One half of the gearbox in a walking toy robot: the half that carries the motor.

Datum: crank axis on the joint plane; positions are (forward, up), depths run away from the joint, in mm.
- Motor: can 23.8 across, axis at (32.4, 11.7), front face at depth 13. It has a 6.1 boss and two M2 threads 14 apart.
- Gear pins: 2 diameter, ending at depth 11.75, at (29.5, 2.1), (23.7, -6.2) and (15.7, 0).
- Crank journal: 7 diameter, depth 11 to 20.5.
- Leg shafts: 4 diameter, at (-10.3, -28.2) and (13.7, -28.2). The thighs begin at depth 14.7.
- Other half: pillars for 2.6 screws at (1.7, -21.2), (11.2, 16.8) and (32.7, -16.2).
- Chest: a pillar at depth 32, 15.2 below the axis, with its face 39 forward.
- Load: 40 N on the crank pin, about 4 beyond the journal. The shaft's second journal lies equally deep in the other half; both are acetal.
- Greased; 100,000 a year.

All the shafts must keep their centres, so one PA6 moulding forms every bearing on this side. The crank's journal is acetal, and these two plastics run well together with grease.

The shell is 13 mm deep with 2 mm walls. The crank bearing stands out to 20.2 mm, which gives the journal about 9 mm of length. The pin overhangs, so this bearing carries 40 N × 40 / 31 = 52 N, and 52 / (7 × 9) = 0.8 MPa. The leg-shaft bosses stop at 14.4 mm, just short of the thighs. Gear pins run in blind 2.1 mm holes, which also hold them endwise.

A ring 5 mm high centres the motor can. Its screws go in from inside, before the gears.

Three sunken tubes take the case screws, with rings that locate the other half's pillars. An arm reaches sideways to the chest pillar. Its screw slot is open at the end, so it draws with the mould and needs no side core.

The part in build123d (millimetres):

```python
"""Gearbox left. x runs to the robot's right from the joint plane, so depths run along -x; y runs forward, and z up from the floor.
The crank axis, the brief's datum, lies at y = -11.7, z = 168.2."""

import math
from build123d import *

WALL = 2
DRAFT = 1.2
RIB_DRAFT = 0.6
SCREW_D, PILOT_D, CLEAR_D, BOSS_D, WELL_D, WELL_WALL = 2.6, 2.2, 2.9, 5.8, 5.6, 1.4
SHAFT_D = 4
LEAD = 0.3
HIP_Y = -22
HIP_Z = 140
LEG_X = 37
BAR_OFFSET = 24
CRANK_REACH = 30
CRANK_LEAN = 20
LEG = [(14, -36, 31.5, 31.5, 14), (40, -36, 27.8, 27.8, 14), (50, -35, 25.8, 26.2, 13), (70, -18.5, 21, 22.7, 5), (81, -15.5, 20.5, 22.4, 4), (102, -13.3, 20, 22.3, 4), (112, -11.6, 16, 22.3, 4),
       (118, -10.6, 14.1, 22.3, 4), (122, -10.3, 12.8, 22.3, 4.5), (126, -13.8, 12.2, 22.3, 7), (131, -17, 11.8, 22.3, 10), (150, -17, 11.8, 22.3, 10)]
MODULES = (0.5, 0.5, 0.5, 0.6)
SHIFT = 0.3
WHEEL_SHIFT = -0.1
STAGES, STAGE_ANGLES = [(8, 32), (10, 30), (10, 30), (12, 40)], (73, 55, -38, 0)
GEAR_PIN_D = 2
CASE_X = 13
CASE = [(-30, 133, 6), (14, 133, 8), (33, 154, 8), (36, 194, 12), (2, 194, 6), (-28, 180, 10)]
CASE_SCREWS, CASE_LUG = [(-10, 147), (-0.5, 185), (21, 152)], (32, 26, 153)
MAST_Y, MAST_SCREWS, MAST_FACE, MAST_TOP = (5, 22), (238, 248), 4, 256
MOTOR_D = 23.8
MOTOR_HOLES = 14
CRANK_JOURNAL = 7
LEVER_X = 23
CRANK_AT = (HIP_Y + CRANK_REACH * math.sin(math.radians(CRANK_LEAN)), HIP_Z + CRANK_REACH * math.cos(math.radians(CRANK_LEAN)))


def tan(degrees):
    return math.tan(math.radians(degrees))


def polar(r, degrees, about=(0, 0)):
    return about[0] + r * math.cos(math.radians(degrees)), about[1] + r * math.sin(math.radians(degrees))


def point(axis, a, b, h):
    """The point at height h along the axis, over (a, b) on the two other axes."""
    return Vector({"x": (h, a, b), "y": (a, h, b), "z": (a, b, h)}[axis])


def rect(a0, a1, b0, b1, r=0):
    return [(a0, b0, r), (a1, b0, r), (a1, b1, r), (a0, b1, r)]


def corners(points):
    """Each corner of an outline: its place, its radius and the ways to its neighbours."""
    spots = [Vector(p[0], p[1]) for p in points]
    for k, p in enumerate(points):
        yield spots[k], p[2] if len(p) > 2 else 0, (spots[k - 1] - spots[k]).normalized(), (spots[(k + 1) % len(spots)] - spots[k]).normalized()


def outline(points, place):
    """A closed wire through corners (a, b) or (a, b, radius); place puts (a, b) in space."""
    runs = []
    for p, r, back, ahead in corners(points):
        half = math.radians(back.get_angle(ahead)) / 2
        run = [p + back * (r / math.tan(half)), p + (back + ahead).normalized() * (r / math.sin(half) - r), p + ahead * (r / math.tan(half))] if r else [p]
        runs.append([place(v.X, v.Y) for v in run])
    edges = []
    for run, following in zip(runs, runs[1:] + runs[:1]):
        edges += [Edge.make_three_point_arc(*run)] if len(run) > 1 else []
        edges.append(Edge.make_line(run[-1], following[0]))
    return Wire(edges)


def inset(points, t):
    """The outline moved inward by t."""
    way = math.copysign(1, sum(p[0] * q[1] - q[0] * p[1] for p, q in zip(points, points[1:] + points[:1])))
    out = []
    for p, r, back, ahead in corners(points):
        n0, n1 = Vector(back.Y, -back.X) * way, Vector(-ahead.Y, ahead.X) * way
        q = p + (n0 + n1) * (t / (1 + n0.dot(n1)))
        out.append((q.X, q.Y, r and max(r - t * math.copysign(1, ahead.cross(back).Z * way), 0.3)))
    return out


def layers(points, axis, levels, ruled=True):
    """An outline lofted through levels (height, inset)."""
    return Solid.make_loft([outline(inset(points, t), lambda a, b: point(axis, a, b, h)) for h, t in levels], ruled)


def prism(points, axis, h0, h1, draft=DRAFT):
    """An outline drawn from h0 to h1; it narrows by the draft."""
    if draft:
        return layers(points, axis, [(h0, 0), (h1, abs(h1 - h0) * tan(draft))])
    return Solid.extrude(Face(outline(points, lambda a, b: point(axis, a, b, h0))), point(axis, 0, 0, h1 - h0))


def turned(profile, axis, at=(0, 0), ring=False):
    """A profile of (radius, height) turned about the axis; unless it is a ring, it is closed along the axis."""
    profile = list(profile) if ring else [*([(0, profile[0][1])] if profile[0][0] else []), *profile, *([(0, profile[-1][1])] if profile[-1][0] else [])]
    face = Face(outline(profile, lambda r, h: point(axis, *polar(r, 80, at), h)))
    return Solid.revolve(face, 360, Axis(point(axis, *at, 0), point(axis, 0, 0, 1)))


def peg(d, axis, at, h0, h1, draft=0):
    """A pin of diameter d at h0, which narrows toward h1 by the draft."""
    return turned([(d / 2, h0), (d / 2 - abs(h1 - h0) * tan(draft), h1)], axis, at)


def boss(axis, at, seat, root, d=BOSS_D):
    """A screw boss from its seat back to the wall."""
    return peg(d, axis, at, seat, root, -RIB_DRAFT)


def pilot(axis, at, seat, floor):
    """The cored hole in a boss, with a lead-in."""
    way = math.copysign(1, floor - seat)
    return turned([(SCREW_D / 2, seat - way * 0.01), (PILOT_D / 2, seat + way * 0.4), (PILOT_D / 2 - (abs(floor - seat) - 0.4) * tan(RIB_DRAFT), floor)], axis, at)


def lead_in(d, axis, at, face, way):
    """The chamfer at the mouth of a bore, which runs that way from the face."""
    return turned([(d / 2 + LEAD + 0.5, face - way * 0.5), (d / 2 - 0.2, face + way * (LEAD + 0.2))], axis, at)


def well(axis, at, seat, mouth, t=0):
    """The tube in which a screw's head is sunk, from the boss that it meets out to the wall."""
    return peg(WELL_D + 2 * (WELL_WALL - t), axis, at, seat + math.copysign(t, mouth - seat), mouth, -RIB_DRAFT)


def well_bore(axis, at, seat, mouth):
    way = math.copysign(1, mouth - seat)
    return turned([(CLEAR_D / 2, seat - way), (CLEAR_D / 2, seat + way * WALL), (WELL_D / 2, seat + way * WALL), (WELL_D / 2 + abs(mouth - seat) * tan(RIB_DRAFT), mouth)], axis, at)


def well_socket(axis, at, seat, mouth):
    """The ring on a well's end that locates the boss of the other half."""
    way, inner, outer = math.copysign(1, seat - mouth), BOSS_D / 2 + 0.12, WELL_D / 2 + WELL_WALL
    return turned([(inner, seat), (inner + 0.15, seat + way * 1.2), (outer - 0.05, seat + way * 1.2), (outer, seat)], axis, at, ring=True)


CRANK_SHAFT_L = 2 * (LEVER_X - 2.5)


def shaft_places():
    """Motor, three gear pins and crank shaft, in (y, z)."""
    places = [CRANK_AT]
    for teeth, module, angle in reversed(list(zip(STAGES, MODULES, STAGE_ANGLES))):
        places.insert(0, polar(module * (sum(teeth) / 2 + SHIFT + WHEEL_SHIFT), angle, places[0]))
    return places


SHAFTS = shaft_places()
MOTOR_SCREWS = [polar(MOTOR_HOLES / 2, STAGE_ANGLES[0] + a, SHAFTS[0]) for a in (-90, 90)]
CRANK_BACK = CRANK_SHAFT_L / 2


def case_form(t, side):
    form = prism(inset(CASE, t), "x", -side * 0.5 * (t > 0), side * (CASE_X - t))
    if side > 0:  # only the other half has this mast, which carries the toy's smoke unit
        mast = prism(inset(rect(*MAST_Y, CASE[3][1] - WALL, MAST_TOP, 1), t), "x", MAST_FACE - 0.5 * (t > 0), CASE_X - t)
        form = form.fuse(mast)
    return form


side = -1

shafts = [(HIP_Y, HIP_Z), (HIP_Y + BAR_OFFSET, HIP_Z)]
x, y, z = CASE_LUG
outer, bearing = side * CASE_X, CRANK_JOURNAL / 2
with BuildPart() as case:
    add(case_form(0, side))
    add(prism(rect(y - 1.5, y + 1.5, z - 5, z + 5), "x", outer - side, side * (x + 4), RIB_DRAFT))
    add([peg(8.4, "x", at, outer, side * (LEG_X - LEG[-1][3] - 0.3), DRAFT) for at in shafts])
    add(peg(CRANK_JOURNAL + 2 * WALL, "x", CRANK_AT, outer, side * (CRANK_BACK - 0.3), DRAFT))
    if side > 0:
        mast = [(sum(MAST_Y) / 2, h) for h in MAST_SCREWS]
        add(case_form(WALL, side).cut(*(boss("x", at, 0, outer) for at in CASE_SCREWS), *(boss("x", at, MAST_FACE, outer) for at in mast)), mode=Mode.SUBTRACT)
        add([pilot("x", at, 0, CASE_X - 1.3) for at in CASE_SCREWS] + [pilot("x", at, MAST_FACE, CASE_X - 1.2) for at in mast], mode=Mode.SUBTRACT)
    else:
        add(turned([(MOTOR_D / 2 + 0.1, outer), (MOTOR_D / 2 + 0.3, outer - 5), (MOTOR_D / 2 + 1.5, outer - 5), (MOTOR_D / 2 + 1.7, outer)], "x", SHAFTS[0], ring=True))
        add(case_form(WALL, side).cut(*(well("x", at, 0, outer) for at in CASE_SCREWS)), mode=Mode.SUBTRACT)
        add([well_socket("x", at, 0, outer) for at in CASE_SCREWS])
        add([well_bore("x", at, 0, outer - 6) for at in CASE_SCREWS], mode=Mode.SUBTRACT)
        add([peg(6.3, "x", SHAFTS[0], 0, outer), *(peg(2.3, "x", at, 0, outer) for at in MOTOR_SCREWS)], mode=Mode.SUBTRACT)
    add([peg(4.4, "x", at, side * (CASE_X - WALL + 0.5), side * (CASE_X - 3.2)) for at in SHAFTS[1:4]])
    add([peg(GEAR_PIN_D + 0.1, "x", at, 0, side * (CASE_X - 0.85)) for at in SHAFTS[1:4]], mode=Mode.SUBTRACT)
    add(turned([(bearing + 0.02, 0), (bearing + 0.02, outer), (bearing + 0.11, side * CRANK_BACK)], "x", CRANK_AT), mode=Mode.SUBTRACT)
    add([peg(SHAFT_D + 0.15, "x", at, 0, side * 16) for at in shafts], mode=Mode.SUBTRACT)
    add([lead_in(SHAFT_D + 0.15, "x", at, side * (LEG_X - LEG[-1][3] - 0.3), -side) for at in shafts], mode=Mode.SUBTRACT)
    add(prism([(side * (x - 1.5), z - 1.45, 1.3), (side * (x + 5), z - 1.7), (side * (x + 5), z + 1.7), (side * (x - 1.5), z + 1.45, 1.3)], "y", y - 2, y + 2, 0), mode=Mode.SUBTRACT)

result = case.part
```
